Two glass doors slide along the front of a terrarium, standing on a track below. This part keeps their tops upright. It is fixed under the flat glass roof.

Measure from the roof's underside and its front edge. The doors are 4 mm thick and 195 mm tall. They occupy 3.9 to 7.9 and 9.7 to 13.7 mm behind the edge, with their tops 7 mm below the roof. Cutting tolerances can put a top 1.5 mm lower.

To be taken out, a door is raised by up to 6 mm and its foot is swung forward, by 12 mm for the rear one. The side panes are 592 mm apart. Keep within 15 mm of the roof, so that a hand gets in below.

A hand may press a door backwards near its top with 50 N, shared by about 100 mm of its length. The air is humid, 20 to 40 °C. Yearly need: 3,000.

The doors need room to rise and must still be held when they are down, so the grooves are deep. The section is 11 mm high with a 1 mm back against the roof, which leaves 10 mm of groove. A resting door stands 4 mm in it, or 2.5 mm at its lowest, and can rise the full 6 mm.

Each groove is 4.8 mm wide. The 0.8 mm of play lets a fully raised door tilt by 0.8/10, which moves its foot about 15 mm, enough for the rear one.

The outer walls are 1.5 mm. The doors' spacing leaves only 1 mm for the rib between them, and a hand on the front door bends it to 50 × 10/(100 × 1²/6) = 30 MPa. Rigid PVC yields at about 45 MPa, so it holds, but I would test it.

It is a plain extrusion with open grooves and 0.4 mm rounded corners, sawn to 591 mm so that it can grow between the sides.

The part in FreeCAD (millimetres):

```python
"""Upper rail. Two deep grooves. Origin: the rail's top front edge, 2 mm behind the roof's front edge."""

import FreeCAD as App
import Part
from FreeCAD import Vector

LENGTH = 600
GLASS = 4  # thickness of the doors and side panes
BOND = 0.5  # silicone between two panes
INSIDE = LENGTH - 2 * GLASS
SPAN = INSIDE - 2 * BOND  # all that stands between the sides
RAIL_WALL, RAIL_R = 1.5, 0.4
RAIL_WEB = 1  # the rib between the doors and the upper rail's glued back
PLAY = 0.4  # each side of a pane
GROOVE = GLASS + 2 * PLAY
TRACK_PITCH = GROOVE + RAIL_WEB
RAIL_W = TRACK_PITCH + GROOVE + 2 * RAIL_WALL
UPPER_H = 11

grooves = [
    Part.makeBox(SPAN, GROOVE, UPPER_H - RAIL_WEB, Vector(-SPAN / 2, y, -UPPER_H))
    for y in (RAIL_WALL, RAIL_WALL + TRACK_PITCH)
]

rail = Part.makeBox(SPAN, RAIL_W, UPPER_H, Vector(-SPAN / 2, 0, -UPPER_H))
rail = rail.cut(grooves)
long_edges = [e for e in rail.Edges if e.BoundBox.XLength > SPAN / 2]
rail = rail.makeFillet(RAIL_R, long_edges)

result = rail
Part.show(result)
```
